The sampler's side covers have a shallow recess low on each flank. Two blanks fill it flush; this is the front one. One piece must fit both flanks, so we need 6,000 a year.

Measure u rearward from the cover's front edge and v upward from the recess's lower edge. The recess is 2.5 mm deep, 77.2 high and open at the front edge. The rear blank begins at u = 60.4. The recess's floor is 2 mm thick and has two 3.2 mm holes. On the left flank they are at (45, 13.6) and (15, 63.6); on the right at (45, 63.6) and (15, 13.6). Behind the floor 13 mm are free.

It carries no load, but is wiped with solvent now and then and must match the white covers.

The holes on the two flanks are each other's image when the piece is turned over about its front-to-rear axis. Two pegs on a diagonal therefore let one moulding serve both sides.

It is a plain plate of PC-ABS, like the covers, 59.6 x 76 x 2.5 mm. That fills the recess's depth and leaves 0.6 mm above and below and 0.8 mm to the rear blank. The pegs are 3 mm thick and 5 long: 2 mm pass the floor and 3 mm remain for a push-on ring. They are moulded on, so no screw shows outside.

PC-ABS bears a quick wipe with isopropanol, but acetonitrile, acetone and tetrahydrofuran craze or dissolve it. The covers share this limit, so the cleaning instructions must allow only water and isopropanol on both.

With everything standing on one face, the mould opens straight and needs no slide. The outer face also carries a fine vertical groove and a half-moon groove, both 0.8 mm deep.

The model, in build123d:

```python
"""Front blank, drawn in its place on the left flank.

x runs forward and z up: u = 423 - x, v = z - 30.4. The outer face lies at y = -198, and the pegs point along +y.
"""

import math
from build123d import *

HALF = 198
LEFT, RIGHT = -1, 1
SIDES = (LEFT, RIGHT)
COVER_FRONT = 423
SCORE = 0.9
BLANK_Z, BLANK_SPLIT, BLANK_T = (31, 107), 363, 2.5
BLANK_PEGS = ((324, 352), (378, 408))
PEG_D = 3
PEG_L = 5
PEG_SPAN = 50
ADD = Mode.ADD
CUT = Mode.SUBTRACT
WAYS = {"x": Vector(1, 0, 0), "y": Vector(0, 1, 0), "z": Vector(0, 0, 1)}


def plane(axis, at):
    """The sketch plane across an axis: (y, z) across x, (x, z) across y, (x, y) across z."""
    return {"x": Plane.YZ.offset(at), "y": Plane.XZ.offset(-at), "z": Plane.XY.offset(at)}[axis]


def via(u, v):
    """In an outline: the point that an arc between its two neighbours passes through."""
    return u, v, "arc"


def outline(*corners):
    """A closed sketch through corners (u, v) or (u, v, radius)."""
    with BuildSketch() as sketch:
        with BuildLine():
            for k, corner in enumerate(corners):
                after, second = corners[(k + 1) % len(corners)], corners[(k + 2) % len(corners)]
                if after[2:] == ("arc",):
                    ThreePointArc(corner[:2], after[:2], second[:2])
                elif corner[2:] != ("arc",):
                    Line(corner[:2], after[:2])
        make_face()
        for u, v, r in (c for c in corners if c[2:] not in ((), ("arc",), (0,))):
            fillet(sketch.vertices().sort_by_distance((u, v, 0))[0], r)
    return sketch.sketch


def rects(centres, width, height, r=0):
    with BuildSketch() as sketch:
        with Locations(*centres):
            RectangleRounded(width, height, r) if r else Rectangle(width, height)
    return sketch.sketch


def rect(u0, u1, v0, v1, r=0):
    return rects([((u0 + u1) / 2, (v0 + v1) / 2)], abs(u1 - u0), abs(v1 - v0), r)


def discs(centres, d):
    with BuildSketch() as sketch:
        with Locations(*centres):
            Circle(d / 2)
    return sketch.sketch


def inset(shape, by):
    with BuildSketch() as sketch:
        add(shape)
        offset(amount=-by, kind=Kind.INTERSECTION)
    return sketch.sketch


def drawn(axis, shape, start, end, lean=0):
    """A sketch extruded along an axis. With lean, its sides are drafted and it narrows toward the end."""
    seat, way = plane(axis, start), WAYS[axis] * math.copysign(1, end - start)
    solids = [extrude(face, amount=abs(end - start), dir=way, mode=Mode.PRIVATE, clean=False).solid() for face in (seat * shape).faces()]
    if lean:
        solids = [solid.draft([f for f in solid.faces() if abs(f.normal_at().dot(way)) < 1e-6], Plane(seat.origin, z_dir=way), lean) for solid in solids]
    return Part(solids)


def prism(axis, shape, start, end, lean=0, mode=ADD):
    add(drawn(axis, shape, start, end, lean), mode=mode)


def cut(axis, shape, start, end, lean=0):
    prism(axis, shape, start, end, lean, CUT)


def half_moon(at, r):
    return outline((at[0], at[1] + r), via(at[0] - r, at[1]), (at[0], at[1] - r))


def score(shape, face, way):
    """A narrow groove, 0.8 deep, just inside a sketch's edge."""
    cut("y", shape - inset(shape, SCORE), face, face + way * 0.8)


def blank_pegs(k, side=LEFT):
    return [(x, sum(BLANK_Z) / 2 - side * s * PEG_SPAN / 2) for x, s in zip(BLANK_PEGS[k], SIDES)]


def blank(k, x0, x1):
    """A plate over part of the recess, on two pegs."""
    prism("y", rect(x0, x1, *BLANK_Z), -HALF + BLANK_T, -HALF)
    prism("y", discs(blank_pegs(k), PEG_D), -HALF + BLANK_T, -HALF + BLANK_T + PEG_L)


with BuildPart() as cover:
    blank(1, BLANK_SPLIT + 0.4, COVER_FRONT)
    cut("y", rects([(BLANK_SPLIT + 11, sum(BLANK_Z) / 2)], SCORE, 80), -HALF, -HALF + 0.8)
    score(half_moon((412, 80), 10), -HALF, 1)

result = cover.part
```
